- Carries one end of a gantry's cross-beam above a deck, from a saddle that runs below it. Left and right make 400 a year.
- Datum: the deck's top, in the plane of the saddle's outboard side.
- Saddle: that side is upright, 60 mm long, from 25.2 to 37.2 mm below the datum.
- Deck slot: 8 mm wide, from 1 mm inboard to 7 mm outboard.
- Beam: hollow, 62 mm wide inside, ending 18 mm outboard. Its floor is cut away there; its top wall rests on this part, 242 mm up.
- Left side: a cable rises 14.5 mm outboard and enters the beam above its floor, 200 mm up. Motor wires branch off to the rear at 209 mm.
- A flat sheet covers the outboard side.
- Load: 75 N upward, 83.5 mm ahead of the beam's middle. Lightness helps, as the part travels with the gantry.

Only a thin plate can pass the deck's slot, but above it the part should be stiff and hide a cable. I mill it from 18 mm aluminium 6061 and anodise it: a 6 mm web, with two flanges 8 mm wide that begin 1 mm above the deck.

Below them the web runs on as a tongue, with 1 mm of air on each side in the slot. Two countersunk M4 screws hold it to the saddle. The load bends it edgewise: 75 × 83.5 / (6 × 61.6² / 6) = 1.7 MPa.

At 61.6 mm wide, the head fits into the 62 mm beam and keeps it square. Two M4 threads in the flange tops take the beam.

The flanges leave a channel 12 mm deep for the cable behind the cover. A window at the top lets it into the beam, and a notch in one flange passes the motor wires. Two more windows, with a 12 mm diagonal rib between them, save nearly 90 g. The windows' corners have 5 mm radii for the cutter.

The part in FreeCAD (millimetres):

```python
"""Upright."""

import FreeCAD as App
import Part
from FreeCAD import Vector

UP = Vector(0, 0, 1)
LEFT = Vector(-1, 0, 0)
SIDES = (-1, 1)
PITCH = {2: 0.4, 2.5: 0.45, 3: 0.5, 4: 0.7, 5: 0.8, 8: 1.25}
CLEAR = {2.5: 2.9, 3: 3.4, 4: 4.5, 8: 9}
DECK_T = 12.7
DECK_Z = 135
SEAT = 0.5
UNDER = DECK_Z - DECK_T
SLIDERS = {12: (45.4, 27, 13, 3, 20, 20, 3.5), 9: (39.9, 20, 10, 2, 16, 15, 3)}  # length, width, height, gap, hole pitches, thread depth
SADDLE_T = 12
SADDLE_SCREWS = 40
SADDLE_Z = UNDER + SEAT - SLIDERS[12][2] - SADDLE_T
UPRIGHT_W = 61.6
UPRIGHT_T = 18
WEB_T = 6
FLANGE_T = 8
BEAM_H = 50
BEAM_Z = 330
BEAM_WALL = 3

UPRIGHT_SADDLE = [Vector(-WEB_T, s * SADDLE_SCREWS / 2, SADDLE_Z + SADDLE_T / 2 - DECK_Z) for s in SIDES]
UPRIGHT_H, FLANGE_Y = BEAM_Z + BEAM_H - BEAM_WALL - DECK_Z, (UPRIGHT_W - FLANGE_T) / 2
UPRIGHT_TOP = [Vector(-UPRIGHT_T / 2, s * FLANGE_Y, UPRIGHT_H) for s in SIDES]
COVER_HOLES = [Vector(-UPRIGHT_T, 0, 100)] + [Vector(-UPRIGHT_T, s * FLANGE_Y, z) for s in SIDES for z in (7, 228)]
TRUNK_CLIPS = [Vector(-WEB_T, -11, -24)] + [Vector(-WEB_T, 0, z) for z in (11, 181)]


def span(size, middle=0):
    return middle - size / 2, middle + size / 2


def block(xs, ys, zs):
    return Part.makeBox(xs[1] - xs[0], ys[1] - ys[0], zs[1] - zs[0], Vector(xs[0], ys[0], zs[0]))


def drill(shape, points, way, d, depth):
    """Holes from the points into the shape, against way."""
    return shape.cut([Part.makeCylinder(d / 2, depth, p - way * depth, way) for p in points])


def tap(shape, points, way, d, depth):
    """A blind thread, with the tap drill's run-on."""
    shape = drill(shape, points, way, d, depth)
    return drill(shape, points, way, d - PITCH[d], depth + 2 * PITCH[d])


def sink(shape, points, way, mouth, d, depth):
    """A hole with a countersink of 90 degrees."""
    shape = drill(shape, points, way, d, depth)
    h = (mouth - d) / 2
    return shape.cut([Part.makeCone(d / 2, mouth / 2, h, p - way * h, way) for p in points])


def prism(corners, radius, xs):
    """An outline of corners (y, z), rounded by the radius, between two places along x."""
    points = [Vector(xs[0], y, z) for y, z in corners]
    outline = Part.Face(Part.makePolygon(points + points[:1]))
    solid = outline.extrude(Vector(xs[1] - xs[0], 0, 0))
    along = [e for e in solid.Edges if e.BoundBox.XLength > (xs[1] - xs[0]) / 2]
    return solid.makeFillet(radius, along)


w, r = 21, 5
web = block((-WEB_T, 0), span(UPRIGHT_W), (SADDLE_Z - DECK_Z, UPRIGHT_H))
flanges = [block((-UPRIGHT_T, 0), span(FLANGE_T, s * FLANGE_Y), (1, UPRIGHT_H)) for s in SIDES]
boss = Part.makeCylinder(7 / 2, UPRIGHT_T, COVER_HOLES[0], Vector(1, 0, 0))
part = web.multiFuse(flanges + [boss]).removeSplitter()

part = part.cut([
    prism([(-w, 133), (w, 85), (w, 170), (-w, 170)], r, (-WEB_T, 0)),
    prism([(-w, 23), (w, 23), (w, 67), (-w, 115)], r, (-WEB_T, 0)),
    prism([(-w, 199), (w, 199), (w, 228), (-w, 228)], r, (-WEB_T, 0)),  # for the cable
])
part = part.cut(block((-UPRIGHT_T, -WEB_T), (0, UPRIGHT_W), (203, 215)))  # for the X motor's wires
part = tap(part, COVER_HOLES, LEFT, 3, 7.5)
part = tap(part, UPRIGHT_TOP, UP, 4, 8.2)
part = sink(part, UPRIGHT_SADDLE, LEFT, 2.24 * 4, CLEAR[4], WEB_T)
part = drill(part, TRUNK_CLIPS, LEFT, 3, WEB_T)

result = part.removeSplitter()
Part.show(result)
```
